Frame and hold a touchscreen on the sloping front panel of a workshop engraver. The glass, 50 x 69 mm and 3.8 mm thick, lies on the panel; from its centre, the visible image is 43 x 57 mm and sits 1 mm higher. Foam strips 4 mm wide along the glass's top and bottom edges are to be squeezed from 1.5 to 1 mm. M3 x 5 screws come from behind through the 1.5 mm panel, one 44 mm above the centre and two 40 mm below it, 22 mm to either side. The panel's flat is 74 mm wide. Fingers press on the glass all day, chips and dust settle on it, and 300 a year are built.

The part has to clamp the glass from the front while no fastener shows. That asks for a frame deep enough for blind threads, so it is milled from 6061 aluminium, 61 x 96 x 6 mm, and powder coated.

From behind, a 51 x 70 mm pocket gives the glass 0.5 mm all round. It is 4.8 mm deep: the glass plus 1 mm of squeezed foam. That leaves a 1.2 mm rim in front, which covers the glass edge up to the 43 x 57 mm window. Foam closes the gap under the rim on all four sides. With strips only at top and bottom, 1 mm would stay open along both sides, and chips and dust would get in. So the sides have foam strips too, 3 mm wide, 1.5 mm thick and 61 mm long, which fit between the other two; the rim covers 3.5 mm of glass there and hides them.

The three M3 holes are blind and stop 1 mm short of the face. Their bottoms are milled flat, as the point of a 2.5 mm drill would go 0.75 mm deeper and leave only 0.25 mm. The frame is longer than the pocket at both ends to make room for them. A 1.5 mm chamfer round the front takes off the outer edge that hands meet. The window's front edge, which fingers meet at the glass, would be left sharp by that alone: it has a 0.5 mm chamfer of its own, below which 0.7 mm of the rim's thickness remains. Pocket, window and threads are cut from behind, and facing and both chamfers follow in soft jaws.

The model, in FreeCAD:

```python
"""Bezel. The origin is the middle of the frame's back, which lies on the panel; y points up the slope and z to the front.
The glass's centre, from which the brief measures, is at y = -3."""

import FreeCAD as App
import Part
from FreeCAD import Vector

BEZEL_W = 61
BEZEL_H = 96
BEZEL_T = 6
BEZEL_CHAMFER = 1.5
WINDOW_CHAMFER = 0.5  # where fingers meet the rim
WINDOW_W, WINDOW_H, WINDOW_Y = 43, 57, -2  # 2.8 in panel
GLASS_W, GLASS_H, GLASS_T, GLASS_Y = 50, 69, 3.8, -3
TAPE_GAP = 1  # foam along all four edges of the glass, squeezed from 1.5
BEZEL_SCREWS = [(0, 41), (-22, -43), (22, -43)]
PITCH = {2: 0.4, 2.5: 0.45, 3: 0.5, 4: 0.7, 5: 0.8, 6: 1, 8: 1.25}


def window(u, v, width, height, radius, depth):
    """A rounded rectangle about (u, v), extruded from the back towards the front."""
    box = Part.makeBox(width, height, depth, Vector(u - width / 2, v - height / 2, 0))
    corners = [e for e in box.Edges if e.BoundBox.ZLength > depth / 2]
    return box.makeFillet(radius, corners)


def drill(shape, places, d, depth):
    """Holes from each place on the back into the work."""
    return shape.cut([Part.makeCylinder(d / 2, depth, Vector(u, v, 0)) for u, v in places])


def tap(shape, places, d, depth, run_out=3):
    """Blind tapped holes, drilled some pitches deeper than the thread."""
    pitch = PITCH[d]
    shape = drill(shape, places, d, depth)
    return drill(shape, places, round((d - pitch) * 20) / 20, depth + run_out * pitch)


bezel = window(0, 0, BEZEL_W, BEZEL_H, 4, BEZEL_T)
front = [e for e in bezel.Edges if e.CenterOfMass.z > BEZEL_T - 0.01]
bezel = bezel.makeChamfer(BEZEL_CHAMFER, front)

bezel = bezel.cut(window(0, WINDOW_Y, WINDOW_W, WINDOW_H, 1.8, BEZEL_T))
rim = [
    e for e in bezel.Edges
    if e.CenterOfMass.z > BEZEL_T - 0.01
    and abs(e.CenterOfMass.x) < WINDOW_W / 2 + 0.01
    and abs(e.CenterOfMass.y - WINDOW_Y) < WINDOW_H / 2 + 0.01
]
bezel = bezel.makeChamfer(WINDOW_CHAMFER, rim)

bezel = bezel.cut(window(0, GLASS_Y, GLASS_W + 1, GLASS_H + 1, 1.8, GLASS_T + TAPE_GAP))
bezel = tap(bezel, BEZEL_SCREWS, 3, 4.2, run_out=1.6)

result = bezel
Part.show(result)
```
